- A reduction gear for a small toy gearbox. Three follow one another in the train, and one piece should serve all three places: 300,000 a year.
- Each turns on a fixed 2 mm steel pin, with about 6.4 mm of room along it.
- The first is driven by a 9-tooth motor pinion, module 0.5, on a centre distance of 11.25 mm, at 8,000 rpm.
- From one to the next, and from the third to a 36-tooth wheel of module 0.5, the axes are 11.75 mm apart. Successive gears step 3 mm along the axis.
- The third also drives a 17-tooth idler at 7.3 mm, over 2.65 mm of face.
- Worst tooth load: 11 N at the idler, when an overload clutch slips.
- Greased once at assembly; it must run quietly.

The centre distances fix the teeth. With the 9-tooth pinion at 11.25 mm the wheel has 36, and 11.75 mm then leaves 11 for the pinion. Eleven teeth would be undercut, so I shift the pinion's profile outward by 0.35 module and the wheel's inward by the same amount, which keeps the 11.75 mm.

The pinion is 3.1 mm wide and the wheel 2.4 mm. With the 3 mm steps, each wheel lies wholly within its partner's width. At the idler, 11 N over 2.65 mm of common face, with a form factor near 0.3, gives 28 MPa, which acetal carries.

Acetal also runs well on a greased steel pin; the bore has 0.07 mm of play a side. A short hub brings the length to 5.95 mm and keeps the wheel's face off the stop. A 1.1 mm recess thins the wheel's web to 1.3 mm, nearer the other sections, so it cools evenly. Both rows of teeth are moulded in one half of the tool.

CAD program (FreeCAD, mm):

```python
"""Compound gear."""

import math
import FreeCAD as App
import Part
from FreeCAD import Vector

PIN_D = 2
PIN_PLAY = 0.07


def polar(radius, angle):
    return Vector(radius * math.cos(math.radians(angle)), radius * math.sin(math.radians(angle)), 0)


MODULE = 0.5
SHIFT = 0.35
BACKLASH = 0.16
Z_WHEEL = 36
Z_PINION = 11
WHEEL_W = 2.4
PINION_W = 3.1
GEAR_L = 5.95


def bore(radius, low, high, lead=0.25):
    """A hole along z with a lead-in at each end."""
    bottom = Part.makeCone(radius + lead, radius, lead, Vector(0, 0, low))
    middle = Part.makeCylinder(radius, high - low - 2 * lead, Vector(0, 0, low + lead))
    top = Part.makeCone(radius, radius + lead, lead, Vector(0, 0, high - lead))
    return bottom.multiFuse([middle, top])


def teeth(count, module, shift, phase=0):
    """An involute gear's outline, 20 degrees, with a tooth on the angle phase."""
    pressure, pitch = math.radians(20), module * count / 2
    base, root, tip = pitch * math.cos(pressure), pitch - module * (1.25 - shift), pitch + module * (1 + shift)

    def involute(angle):
        return math.tan(angle) - angle

    def half(r):
        return math.degrees((math.pi / 2 + 2 * shift * math.tan(pressure) - BACKLASH / 2) / count
                            + involute(pressure) - involute(math.acos(min(base / r, 1))))

    def at(r, way, tooth):
        return polar(r, phase + tooth * 360 / count + way * half(r))

    start = base if base > root + 0.05 else root
    middle = (start + tip) / 2
    edges = []
    for k in range(count):
        if start > root:
            edges.append(Part.LineSegment(at(root, -1, k), at(start, -1, k)).toShape())
        edges.append(Part.Arc(at(start, -1, k), at(middle, -1, k), at(tip, -1, k)).toShape())
        edges.append(Part.LineSegment(at(tip, -1, k), at(tip, 1, k)).toShape())
        edges.append(Part.Arc(at(tip, 1, k), at(middle, 1, k), at(start, 1, k)).toShape())
        if start > root:
            edges.append(Part.LineSegment(at(start, 1, k), at(root, 1, k)).toShape())
        edges.append(Part.LineSegment(at(root, 1, k), at(root, -1, (k + 1) % count)).toShape())
    return Part.Face(Part.Wire(edges))


def toothed(count, module, shift, low, high, phase=0):
    return teeth(count, module, shift, phase).translated(Vector(0, 0, low)).extrude(Vector(0, 0, high - low))


def web_recess(inner, outer, face, depth):
    floor = Vector(0, 0, face - depth)
    return Part.makeCone(outer - 0.2, outer, depth, floor).cut(Part.makeCone(inner + 0.2, inner, depth, floor))


gear = toothed(Z_PINION, MODULE, SHIFT, 0, PINION_W)
gear = gear.fuse(toothed(Z_WHEEL, MODULE, -SHIFT, PINION_W, PINION_W + WHEEL_W))
gear = gear.cut(web_recess(2.4, 6.9, PINION_W + WHEEL_W, 1.1))
gear = gear.fuse(Part.makeCone(2.1, 2.05, GEAR_L - PINION_W - WHEEL_W, Vector(0, 0, PINION_W + WHEEL_W)))
gear = gear.cut(bore(PIN_D / 2 + PIN_PLAY, 0, GEAR_L, 0.2))

result = gear.removeSplitter()
Part.show(result)
```
